At each end of a servo motor's magnet rotor, a ring adds inertia, at least 0.3 kg mm², and gives balancing putty a place to stay at 6,000 rpm. It sits on a 10.03 mm shaft seat, between an 18 mm rotor core with magnets out to 11.1 mm radius and, at the front end, a shaft collar of 11.5 mm; the stationary windings round it have a 23.4 mm bore, and the front bearing begins 4 mm from the core. The yearly need is 200,000.

Inertia grows with density and with the fourth power of the radius, so the ring goes as far out as the windings allow. At 22.4 mm it keeps 0.5 mm of clearance all round. With 3.4 mm of thickness, 0.6 mm remains to the front bearing. In brass it weighs about 8.5 g and gives 0.65 kg mm². The same ring in aluminium would give only 0.21. Steel would be heavy enough, but it would short the magnets' flux at their ends.

The bore is 10 mm, so the ring is pressed on 0.03 mm tight and needs no other fastening. Chamfers of 0.3 mm help it onto the seat.

Six 2 mm holes on a 15 mm circle take the putty. They run right through, which is simple to drill. The rotor core closes their inner ends, and the shaft's collar leaves the outer ends open. C360 turns and drills quickly from bar.

CAD program (CadQuery, mm):

```python
"""Balance ring."""

import cadquery as cq

LEAD_IN = 0.3
ROTOR_BORE = 10
BALANCE_D, BALANCE_T, BALANCE_HOLE, BALANCE_CIRCLE, BALANCE_HOLES = 22.4, 3.4, 2, 15, 6


ring = (
    cq.Workplane("XY")
    .circle(BALANCE_D / 2)
    .circle(ROTOR_BORE / 2)
    .extrude(BALANCE_T)
    .faces("<Z or >Z")
    .edges()
    .chamfer(LEAD_IN)
)
holes = (
    cq.Workplane("XY")
    .polarArray(BALANCE_CIRCLE / 2, 0, 360, BALANCE_HOLES)
    .circle(BALANCE_HOLE / 2)
    .extrude(BALANCE_T)
)
result = ring.cut(holes)  # for balancing putty
```
